Once a glovebox stand has been rolled into place, four levelling feet lift it off its castors, and this part holds one foot under a leg. The leg is mild steel tube, 40 x 60 mm outside with a 3 mm wall and 4 mm corner radii, and ends 68 mm above the floor; the foot is 17 mm high and has an M12 stem 70 mm long, which screws up into the leg on its axis and is locked from below by a nut 6 mm high. Stand, chamber and goods weigh about 340 kg, and an uneven floor can leave them on two diagonal feet with more weight on one side, so allow 2.5 kN upward on one foot; 1200 are needed a year.

The part has to turn a 2.5 kN push on an M12 stem into a load on the tube's walls. A plate across the tube's end does that. It is laser-cut from 12 mm S235, tapped in the middle, and welded on.

- **Thickness:** 12 mm gives a thread one diameter long. With the foot on the floor the stem's tip is 17 + 70 = 87 mm up, 19 mm above the plate, so the whole thread stays in use until the stand is raised by more than that.
- **Strength:** across the tube's 34 mm inside width the plate bends with 2500 x 34 / 4 = 21,000 N mm. Beside the hole its section is 48 x 12, or 1152 mm³, which gives 18 MPa.
- **Outline:** 40 x 60 mm with 4 mm corners, like the tube, so no edge stands out from the leg.
- **Hole:** it goes right through, because the stem must rise into the leg when the foot is raised.

The part in build123d (millimetres):

```python
"""Foot plate."""

from build123d import *

TUBE_W = 40
TUBE_H = 60
FOOT_PLATE_T = 12
ZERO = Vector(0, 0, 0)
CUT = Mode.SUBTRACT


def rod(d, z0, z1, *places, mode=Mode.ADD):
    """A cylinder along z of each place."""
    with Locations(*(places or [ZERO])), Locations((0, 0, (z0 + z1) / 2)):
        Cylinder(d / 2, abs(z1 - z0), mode=mode)


def drill(d, z0, z1, *places):
    rod(d, z0, z1, *places, mode=CUT)


def outline(points):
    """A sketch through corners (x, y) or (x, y, radius); a negative radius is a chamfer."""
    with BuildSketch() as sketch:
        with BuildLine():
            Polyline(*[p[:2] for p in points], close=True)
        make_face()
        for p in points:
            if len(p) > 2 and p[2]:
                (fillet if p[2] > 0 else chamfer)(sketch.vertices().sort_by_distance((p[0], p[1], 0))[0], abs(p[2]))
    return sketch.sketch


def oblong(w, h, r=0, x=0, y=0):
    return [(x + a * w / 2, y + b * h / 2, r) for a, b in ((-1, -1), (1, -1), (1, 1), (-1, 1))]


def slab(points, z0, z1, on=Plane.XY, mode=Mode.ADD):
    """An outline on a plane, extruded from z0 to z1."""
    plane = on if isinstance(on, Plane) else Plane(on)
    extrude(plane.offset(z0) * outline(points), z1 - z0, dir=plane.z_dir, mode=mode)


with BuildPart() as part:
    slab(oblong(TUBE_W, TUBE_H, 4), 0, FOOT_PLATE_T)
    drill(12, 0, FOOT_PLATE_T)

result = part.part
```
